Sixteen washers in each solar heater frame spread the pull of screws and nuts on thin steel channels. That makes 32,000 a year.

- Each lies inside a channel, on a flange 3 mm thick, under a screw head or against a nut.
- The screw is 5/16 UNC (7.94 mm). It passes through a 10 mm hole or a slot of 25 × 10.
- From the screw's centre it is 18 mm to the channel's web, with an inside bend of 3 mm radius, and 16 mm to the flange's free edge.
- The pull reaches 9.6 kN in a gust. The flange mustn't curl or pull over the head.
- The shortest screw leaves 8.7 mm for the washer's thickness.
- The air is salty, and the screws are stainless.

The flange bends between the web and wherever the load lands on it. A bare screw head ends 11.6 mm from the web; a washer 30 mm across brings that down to 3. It also stays 1 mm inside the flange's free edge and bridges the 10 mm slot.

That only helps if the washer stays flat. At 8 mm thick it is (8/3)³ = 19 times as stiff as the flange, and it fits the 8.7 mm that the screw allows.

Its rim comes right up to where the channel's bend begins, and clearance in the holes can push it further. A 1 mm chamfer on both rims clears the bend for the first 1 mm of that, whichever way up the washer is fitted. At the full 1.56 mm, the edge of its flat rides 0.05 mm up the bend: a tilt of 0.1°, which does no harm.

Stainless 316 suits the salt air and the screws. The diameter is a stock bar size, so each washer is faced, drilled 9 mm, chamfered and parted from bright bar, then tumbled to take off the burrs.

The model, in FreeCAD:

```python
"""Round washer."""

import FreeCAD as App
import Part
from FreeCAD import Vector

HOLE_D = 9  # clearance for 5/16 UNC
WASHER_T = 8
ROUND_D, ROUND_CHAMFER = 30, 1  # the chamfer clears the channel's bend

washer = Part.makeCylinder(ROUND_D / 2, WASHER_T)
rims = [e for e in washer.Edges if isinstance(e.Curve, Part.Circle)]
washer = washer.makeChamfer(ROUND_CHAMFER, rims)

hole = Part.makeCylinder(HOLE_D / 2, WASHER_T + 2, Vector(0, 0, -1))
result = washer.cut(hole)

Part.show(result)
```
